At the rear of a 200 V servo motor's stator, four flat copper conductors, 4 mm wide and 1.9 mm thick, must be held apart on radii of 55, 61.4, 67.8 and 74.2 mm while coil wires are soldered to them and resin is poured round; it sees up to 130 °C in service. The part rests on twelve coil bobbins, 30° apart, whose outer cheeks have flat faces 70.15 mm from the axis; the frame's bore is 162 mm and the potting mandrel 98.4 mm. Pairs of 1.9 mm wires, side by side along the track, come through from the bobbins at these angles, anticlockwise from a tooth as seen from the drive end: 12.8° and every 60° on the inner radius, then 17.2° and 197.2°, 77.2° and 257.2°, and 137.2° and 317.2° going outward. Yearly need: 3,000.

Conductors at different voltages lie side by side, so the part is an insulating ring with open tracks. PPS-GF40 V0 is moulded in one pull, since every track opens to the rear. Lead-free soldering brings the bars that lie on it to some 250 °C, and it melts at about 280 °C. The cheaper PBT-GF30 melts at about 225 °C, 25 °C too low: the floor would soften and melt under the joints. PPS tracks more easily than PBT where a surface lies open, but here the resin buries bars and ribs.

- A 2 mm floor separates the copper from the coils.
- Five ribs, 1.9 mm wide at 6.4 mm pitch, leave tracks of 4.5 mm: 0.25 mm on each side of a bar.
- The ribs are 2.2 mm high, so the 1.9 mm bars lie 0.3 mm below their tops.
- Twelve slots of 4.3 x 2.3 mm each pass a pair of wires, 3.8 x 1.9 mm.
- Six pads, 2 mm deep, reach over the bobbins' outer cheeks with about 0.3 mm of play and centre the ring before it is bonded.

The ring runs from radius 50.85 to 78.35 mm. That leaves 1.6 mm to the mandrel and 2.6 mm to the frame for resin to flow and seal.

The part in FreeCAD (millimetres):

```python
"""Busbar carrier, moulded in PPS-GF40 V0: the bars are soldered as they lie on it, at some 250 C."""

import FreeCAD as App
import Part
from FreeCAD import Vector

SLOTS = 12
TOOTH_NECK = 52
FIRST_SLOT = 180 / SLOTS
LINER = 0.3
BOBBIN_WALL = 1.4
CHEEK_WIDTHS = (21, 27)
BARE_WIRE = 1.8
ENAMEL = 0.05
COIL_IN = TOOTH_NECK + LINER
COIL_OUT = 68.6
WIRE = BARE_WIRE + 2 * ENAMEL
CARRIER_FLOOR = 2
CARRIER_RIB = 1.9
CARRIER_RIB_H = 2.2
BUSBAR_PITCH = 6.4
TAP_SLOT = (2 * WIRE + 0.3, WIRE + 0.2)
STAR_R = 55
TAP_ASIDE = 2.2
PHASES = {phase: (STAR_R + track * BUSBAR_PITCH, FIRST_SLOT + TAP_ASIDE + turn) for phase, track, turn in (("U", 1, 0), ("V", 2, -120), ("W", 3, -60))}  # radius, first tap


def band(inner, outer, z0, z1):
    base = Vector(0, 0, z0)
    return Part.makeCylinder(outer, z1 - z0, base).cut(Part.makeCylinder(inner, z1 - z0, base))


STAR_TAPS = (STAR_R, SLOTS // 2, FIRST_SLOT - TAP_ASIDE)
PHASE_TAPS = {phase: (radius, 2, first) for phase, (radius, first) in PHASES.items()}
CHEEKS = list(zip((COIL_IN - LINER - BOBBIN_WALL / 2, COIL_OUT + LINER + BOBBIN_WALL / 2), CHEEK_WIDTHS))


def polar(shape, count, first=0):
    """Copies of a shape, evenly spaced around Z from the angle first."""
    return [shape.rotated(Vector(0, 0, 0), Vector(0, 0, 1), first + i * 360 / count) for i in range(count)]


def tap_slots(*rings, grow=0):
    """Round-ended cutters through the floor, from rings (radius, count, first angle)."""
    r = TAP_SLOT[1] / 2 + grow
    y = (TAP_SLOT[0] - TAP_SLOT[1]) / 2
    z = -CARRIER_FLOOR
    slots = []
    for radius, count, first in rings:
        a, b = Vector(radius + r, -y, z), Vector(radius + r, y, z)
        c, d = Vector(radius - r, y, z), Vector(radius - r, -y, z)
        wire = Part.Wire([
            Part.LineSegment(a, b).toShape(),
            Part.Arc(b, Vector(radius, y + r, z), c).toShape(),
            Part.LineSegment(c, d).toShape(),
            Part.Arc(d, Vector(radius, -y - r, z), a).toShape(),
        ])
        slots += polar(Part.Face(wire).extrude(Vector(0, 0, CARRIER_FLOOR)), count, first)
    return slots


def make_busbar_carrier():
    """z = 0 lies on the bobbins; four tracks open to the rear."""
    inner, outer = STAR_R - BUSBAR_PITCH / 2, STAR_R + 3.5 * BUSBAR_PITCH
    rear = -CARRIER_FLOOR - CARRIER_RIB_H
    carrier = band(inner - CARRIER_RIB / 2, outer + CARRIER_RIB / 2, rear, 0)
    for k in range(4):
        rib = inner + k * BUSBAR_PITCH
        carrier = carrier.cut(band(rib + CARRIER_RIB / 2, rib + BUSBAR_PITCH - CARRIER_RIB / 2, rear, -CARRIER_FLOOR))
    # Pads that centre it on the bobbins' outer cheeks
    middle = CHEEKS[1][0] + BOBBIN_WALL / 2 + 0.8
    pad = Part.makeBox(1.2, 8, 2, Vector(middle - 0.6, -4, 0))
    carrier = carrier.multiFuse(polar(pad, SLOTS // 2)).removeSplitter()
    return carrier.cut(tap_slots(STAR_TAPS, *PHASE_TAPS.values(), grow=0.1))


result = make_busbar_carrier()
Part.show(result)
```
